This part carries a robot arm's first joint on two beams, and lets the arm's cable in. Datum: the centre of its underside, z upward.

- Beams: four M8 screws on a 170 mm circle at 45°, 135°, 225° and 315°, with 16 mm washers. Two 8 mm dowels stand 10 mm proud on the same circle, at 75° and 255°. The beams are 80 mm wide each and meet under the line from 90° to 270°; their edges are rounded to 2 mm.
- Joint: a fixed flange, 136.95 mm across, lies from z = 85 to 96. Twelve radial M4 countersunk screws enter it at z = 90.5, at 15° and every 30° on, but the first is moved to 21°. A rubber band with a 146 mm seat covers them. The flange's chamfered lower edge squeezes an O-ring of 1 mm cord into the corner of the foot's bore, at z = 85.
- The turning housing starts at z = 97.
- Cable socket: M20 × 1.5 barrel, 14 mm long, with a 28 mm collar; axis at z = 52, 90°. Its wires rise through the middle.
- Overturning and twisting moments of up to 330 N m each, and 450 N of weight.
- Splashing water. 10 a year.

Nearly every interface is round and shares one axis, so I turn the foot from 6061-T6 and mill the rest. The rim is 190 mm across and 24 mm thick. A cone leads from it to 148 mm under the joint, and a 131 mm bore leaves room for the wires.

Overturning pulls on two screws about 120 mm from the other pair: 330/(2 × 0.12) = 1.4 kN each, easy for M8. Pockets 18 mm wide give the heads and washers a flat seat 22 mm above the beams.

One dowel fits a round hole. The other fits a slot 11 mm long that points at the centre, so it takes twist but forgives a small error in spacing.

At the top, a 137 mm bore 11 mm deep takes the flange, inside a sleeve turned to 146 mm for the band. The socket needs a flat on the cone. A 32 mm spot face, 79 mm from the axis, leaves 13.5 mm of wall for its thread.

The beams' rounded edges leave a groove 4 mm wide and 2 mm deep, which runs under the rim into the bore at 90° and 270°. Left open, it would lead splashes to the wires. So I have it filled with polyurethane sealant across the rim's width, 30 mm on each side, just before the foot is set down. The filling stands slightly proud, and the screws are tightened while it is wet: they squeeze out the surplus, and the rim still bears on metal.

The model, in CadQuery:

```python
"""Foot. Under its rim, the groove between the beams is filled with sealant before it is set down."""

import cadquery as cq

CLEAR = {2.5: 2.9, 3: 3.4, 4: 4.5, 5: 5.5, 6: 6.6, 8: 9, 10: 11}
SINK = 2.24  # a countersunk head, in screw diameters
SUNK = 0.2  # such a head lies this far under a round face
TIGHT = 0.02  # play of the dowels in the foot; they are pressed into the beams
LEAD_IN = 0.5

d = 149  # housing
axis = 84  # output face to the port's axis
band = 11  # width of the seam band and of the sleeve under it
spigot = 137  # output flange, and the sleeve's bore
radial = (4, 12, 12)  # screws under the band: size, length, count

SEAM_GAP = 1  # between the turning housing and the foot's sleeve
BAND_SUNK = 1.5
ODD_TURN = 6  # one screw of each seam stands off its even place, so that the seam closes one way only; it is the joint's zero mark
SHOULDER_HEIGHT = 181
FOOT_D, FOOT_RIM, FOOT_CONE = 190, 24, 80
FOOT_H = SHOULDER_HEIGHT - axis - SEAM_GAP
FOOT_CIRCLE = 170
FOOT_HOLE = 8.5
FOOT_SEAT = 22
FOOT_POCKET = 18
DOWEL_D, DOWEL_L, DOWEL_TURN, DOWEL_SLOT = 8, 20, 75, 11
SOCKET_Z, SOCKET_FLAT, SOCKET_D, SOCKET_SPOT = 52, 79, 20, 32

seat = d - 2 * BAND_SUNK
shoulder = FOOT_H - band
bore = spigot - 6


def sink_sleeve(body):
    """Countersunk holes through a sleeve."""
    size, _, count = radial
    head, hole, wall = SINK * size, CLEAR[size], (seat - spigot) / 2
    r = seat / 2
    sunk = (
        cq.Workplane("XY", origin=(0, 0, FOOT_H - band / 2))
        .polyline([
            (r + SUNK, 0),
            (r + SUNK, head / 2 + 2 * SUNK),
            (r - SUNK - (head - hole) / 2, hole / 2),
            (r - wall - 1, hole / 2),
            (r - wall - 1, 0),
        ])
        .close()
        .revolve(360, (0, 0, 0), (1, 0, 0))
    )
    for k in range(count):
        turn = (k + 0.5) * 360 / count + ODD_TURN * (k == 0)
        body = body.cut(sunk.rotate((0, 0, 0), (0, 0, 1), turn))
    return body


part = (
    cq.Workplane("XZ")
    .polyline([
        (bore / 2, 1),
        (bore / 2 + 1, 0),
        (FOOT_D / 2 - 1, 0),
        (FOOT_D / 2, 1),
        (FOOT_D / 2, FOOT_RIM),
        ((d - 1) / 2, FOOT_CONE),
        ((d - 1) / 2, shoulder),
        (seat / 2, shoulder),
        (seat / 2, FOOT_H),
        (spigot / 2 + LEAD_IN, FOOT_H),
        (spigot / 2, FOOT_H - LEAD_IN),
        (spigot / 2, shoulder),
        (bore / 2, shoulder),
    ])
    .close()
    .revolve(360, (0, 0, 0), (0, 1, 0))
)

# pockets for the bolt heads
part = part.cut(
    cq.Workplane("XY", origin=(0, 0, FOOT_SEAT))
    .polarArray(FOOT_CIRCLE / 2 + FOOT_POCKET, 45, 360, 4)
    .slot2D(3 * FOOT_POCKET, FOOT_POCKET)
    .extrude(FOOT_H)
)
part = part.cut(
    cq.Workplane("XY")
    .polarArray(FOOT_CIRCLE / 2, 45, 360, 4)
    .circle(FOOT_HOLE / 2)
    .extrude(FOOT_SEAT)
)

# a blind reamed hole, with the drilled end that the reamer doesn't reach
dowels = cq.Workplane("XY").transformed(rotate=(0, 0, DOWEL_TURN))
reamed_d, depth = DOWEL_D + TIGHT, DOWEL_L / 2 + 1
part = part.cut(dowels.moveTo(FOOT_CIRCLE / 2, 0).circle(reamed_d / 2).extrude(depth))
part = part.cut(dowels.moveTo(FOOT_CIRCLE / 2, 0).circle(round(reamed_d - 0.2, 1) / 2).extrude(depth + 1))
# the second dowel only clocks the foot
part = part.cut(dowels.moveTo(-FOOT_CIRCLE / 2, 0).slot2D(DOWEL_SLOT, reamed_d).extrude(depth))

socket = cq.Workplane("XZ", origin=(0, SOCKET_FLAT, SOCKET_Z))
part = part.cut(socket.circle(SOCKET_SPOT / 2).extrude(-FOOT_RIM))
part = part.cut(socket.circle(SOCKET_D / 2).extrude(FOOT_RIM))

result = sink_sleeve(part)
```
